Steering wires pull a field robot's tie rod sideways. Each wire ends in an M3 threaded terminal, and this part anchors that terminal to the rod.

The rod is 10 mm thick and has a flat seat milled 1.5 mm deep, 8 mm long, with a 5 mm hole straight through it. Measured from the seat, the wire runs 7.6 mm above it. It leaves the rod's direction by 4.6° in plan, to the left at one end of the rod and to the right at the other; one part should serve both. A nut on each side of the part holds the terminal, sets the wire's tension and trims the wheels.

The servo pulls with up to 160 N, on top of the tension set by the nuts. The rod slides in a greasy, closed box. Keep within 15 mm above the seat. Eight a year.

A round shank solves the angle: the post is turned until its hole points along the wire and then pressed in, so one part serves both ends. The shank is 5.03 mm for the 5 mm hole and 8 mm long.

The wire's pull bends the post most where the shank meets the seat: 160 N x 7.6 mm / 12.3 mm³ = 99 MPa. Aluminium 6061-T6 bears that, with reserve for the wire's set tension.

Above the seat the post is 7.8 mm thick and 12 mm high. A 3.2 mm cross hole at 7.6 mm passes the M3 terminal. From 4 mm upward two flats, 6 mm apart, give the nuts square faces; on the bare round they would rest on a line and work loose.

The 7.8 mm leave 0.1 mm at each end of the seat. At the seat's full 8 mm the post would have no clearance, and a post slightly over size or a hole slightly off centre would jam it against the seat's ends before it sits down.

The part is turned from bar, then the flats are milled and the hole drilled square to them.

The model, in CadQuery:

```python
"""Wire post."""

import cadquery as cq

BOTH = (-1, 1)
LEAD = 0.4  # lead-in of bores and shaft ends
SHOULDER = 8
KNUCKLE_H = 34.2
STEER_PLAY = 0.1
TIE_D = 10
TIE_FLAT = 4
TIE_Z = KNUCKLE_H / 2 - SHOULDER - 2 * STEER_PLAY - TIE_D / 2 + TIE_FLAT
WIRE_Z = 19
TERMINAL_HOLE = 3.2
WIRE_POST_SEAT = 1.5
WIRE_POST = (8, 12)
WIRE_POST_PLAY = 0.1  # between the post and each end of its seat, which is 8 long
WIRE_POST_FLATS = 6
WIRE_POST_SHANK = (5, 8)

(d, high), r, deep = WIRE_POST, (WIRE_POST_SHANK[0] + 0.03) / 2, WIRE_POST_SHANK[1]

shank = cq.Workplane("XY").circle(r).extrude(-deep).faces("<Z").chamfer(LEAD)
post = cq.Workplane("XY").circle(d / 2 - WIRE_POST_PLAY).extrude(high).union(shank)

flats = (
    cq.Workplane("XY")
    .workplane(offset=high - d)
    .pushPoints([(0, a * (WIRE_POST_FLATS / 2 + d) / 2) for a in BOTH])
    .rect(2 * d, d - WIRE_POST_FLATS / 2)
    .extrude(d)
)
terminal_hole = (
    cq.Workplane("XZ", origin=(0, 0, WIRE_Z - TIE_Z - TIE_D / 2 + WIRE_POST_SEAT))
    .circle(TERMINAL_HOLE / 2)
    .extrude(d / 2, both=True)
)

result = post.cut(flats).cut(terminal_hole)
```
